A flat truck drives under stored pallets on eight wheels. This plate is one of its long sides, with four wheels outside it. x counts from the truck's middle, z from its track.

- Driven 30 mm axles at x = 273 and 400, z = 60, lowered in with bearings on. Each bearing has two M14 bolts 117 mm apart on a line at 45°, and two 6 mm dowels.
- Fixed axles with 18 mm spigots at x = -273 and -400, z = 60.
- One wheel can carry 4.3 kN, 40 mm outside the plate's middle.
- Guide rollers turn beneath the ends, from |x| = 446 outward, up to z = -4.
- End panels at x = ±490; floor plate from z = -22 to -16.
- A lifting deck comes down to z = 127 at the ends.
- Inside, a lift mechanism at x = ±185 has link bolts, bearing screws and dowels to be reached from outside. Its stop takes two M10 bolts.
- 700 a year.

The deck above and the rollers below fix the outline: 980 mm long, up to z = 122, with the lower corners cut away beyond x = ±440. It is laser-cut from 15 mm S355. Each fixed axle tips on the plate with 4.3 kN x 40 mm = 172 N m. Even if only 100 mm of the plate's length resists, that is 46 MPa.

The driven axles drop into 36 mm slots that are open at the top. Under each slot 64 mm of plate remains. The bearing bolts lie at 45°, since at 58 mm from the axle the upper hole of an upright pair would fall in the open slot, and the facing holes of two level pairs, 10 mm apart, would run into each other.

Round the lift, 28 mm holes let the link bolts in, and 16 mm wide slots pass a drill, a reamer and a key. Without them the mechanism could not be bolted up inside a welded frame. The spigot seats are reamed in line after welding, the dowel holes together with the bearings.

The part in CadQuery (millimetres):

```python
"""Satellite side, drawn flat: x as in the brief, y up from the track (the brief's z), z through the thickness."""

import math
import cadquery as cq

CLEAR = {3: 3.4, 4: 4.5, 5: 5.5, 6: 6.6, 8: 9, 10: 11, 12: 13.5, 14: 16}
CHAINS = {"08B": (12.7, 8.51, 7.75, 11.3, 17, 11.8), "10B": (15.875, 10.16, 9.65, 13.3, 19.6, 14.7), "12B": (19.05, 12.07, 11.68, 15.6, 22.7, 16.1),
          "16B": (25.4, 15.88, 17.02, 25.4, 36.1, 21)}
UCFL206 = dict(bore=30, ring=40, length=40.2, hub=80, high=31, flange=13, bolts=[(-58.5, 0), (58.5, 0)], ear=15.5,
               dowel=6, dowels=[(-42, -15), (42, -15)])
UCFL207 = dict(bore=35, ring=48, length=44.4, hub=90, high=34, flange=15, bolts=[(-65, 0), (65, 0)], ear=15.5,
               dowel=6, dowels=[(-50, -15), (50, -15)])
SHAFT_SLOT = 36
SAT_BODY = 990
SAT_WHEEL_D = 120
SAT_OUTER_X = 400
SAT_INNER_X = SAT_OUTER_X - 10 * CHAINS["08B"][0]
SAT_AXLE_Z = SAT_WHEEL_D / 2
BASE_Z = -22
SAT_SIDE_T = 15
SAT_SIDE_TOP = 122
PANEL_T = 5
PANEL_X = SAT_BODY / 2 - PANEL_T
CORNER_X = 440
SAT_SPIGOT = 18
CAM_X = 185
CAM_START = 25
LINK_THROW = 32
ACCESS_HOLE = 28
KEY_HOLE = 16
LINK_EYE = 38
LINK_OVERRUN = 4
LINK_STOP_BOLTS = [(x, 12) for x in (-20, 20)]
LINK_STOP_Z = SAT_AXLE_Z - LINK_THROW * math.sin(math.radians(CAM_START - LINK_OVERRUN)) + LINK_EYE / 2


def both_ways(half):
    """An outline that is symmetric about u = 0, from its right half."""
    return [*half, *((-u, v) for u, v in reversed(half))]


def moved(points, origin):
    return [(origin[0] + u, origin[1] + v) for u, v in points]


def turned(u, v, angle):
    """The point (u, v), turned about the origin by an angle in degrees."""
    c, s = math.cos(math.radians(angle)), math.sin(math.radians(angle))
    return u * c - v * s, u * s + v * c


AXLE_TILTS = {SAT_INNER_X: 135, SAT_OUTER_X: 45}  # how each oval bearing unit stands
CAM_TILTS = {-CAM_X: 45, CAM_X: 135}
LINK_PIN = turned(-LINK_THROW, 0, CAM_START)


def oval_holes(size, kind, tilts):
    """Where the "bolts" or the "dowels" of oval units pass their plate; the dowels lie on the lower side."""
    return [p for x, tilt in tilts.items()
            for p in moved([turned(u, v if tilt < 90 else -v, tilt) for u, v in size[kind]], (x, SAT_AXLE_Z))]


def holes(plate, d, places):
    """The plate with holes right through it at the places."""
    return plate.pushPoints(places).circle(d / 2).cutBlind(SAT_SIDE_T)


def make_satellite_side():
    plate = (
        cq.Workplane("XY")
        .polyline(both_ways([(CORNER_X, BASE_Z), (CORNER_X, 0), (PANEL_X, 0), (PANEL_X, SAT_SIDE_TOP)]))
        .close()
        .extrude(SAT_SIDE_T)
        .pushPoints([(x, SAT_AXLE_Z + 100 - SHAFT_SLOT / 2) for x in AXLE_TILTS])
        .slot2D(200, SHAFT_SLOT, 90)
        .cutBlind(SAT_SIDE_T)
    )
    plate = holes(plate, SAT_SPIGOT, [(-x, SAT_AXLE_Z) for x in AXLE_TILTS])
    plate = holes(plate, CLEAR[14], oval_holes(UCFL206, "bolts", AXLE_TILTS))
    plate = holes(plate, UCFL206["dowel"], oval_holes(UCFL206, "dowels", AXLE_TILTS))
    # through these slots drill and reamer reach the ribs' dowel holes, and a key the cam bearings' screws
    for bolt, dowel in zip(*(oval_holes(UCFL207, kind, CAM_TILTS) for kind in ("bolts", "dowels"))):
        du, dv = dowel[0] - bolt[0], dowel[1] - bolt[1]
        plate = (
            plate.pushPoints([(bolt[0] + du / 2, bolt[1] + dv / 2)])
            .slot2D(math.hypot(du, dv) + KEY_HOLE, KEY_HOLE, math.degrees(math.atan2(dv, du)))
            .cutBlind(SAT_SIDE_T)
        )
    plate = holes(plate, CLEAR[10], moved(LINK_STOP_BOLTS, (-CAM_X, LINK_STOP_Z)))
    plate = holes(plate, ACCESS_HOLE, [(x + LINK_PIN[0], SAT_AXLE_Z + LINK_PIN[1]) for x in CAM_TILTS])  # the link bolts go in through these
    return plate


result = make_satellite_side()
```
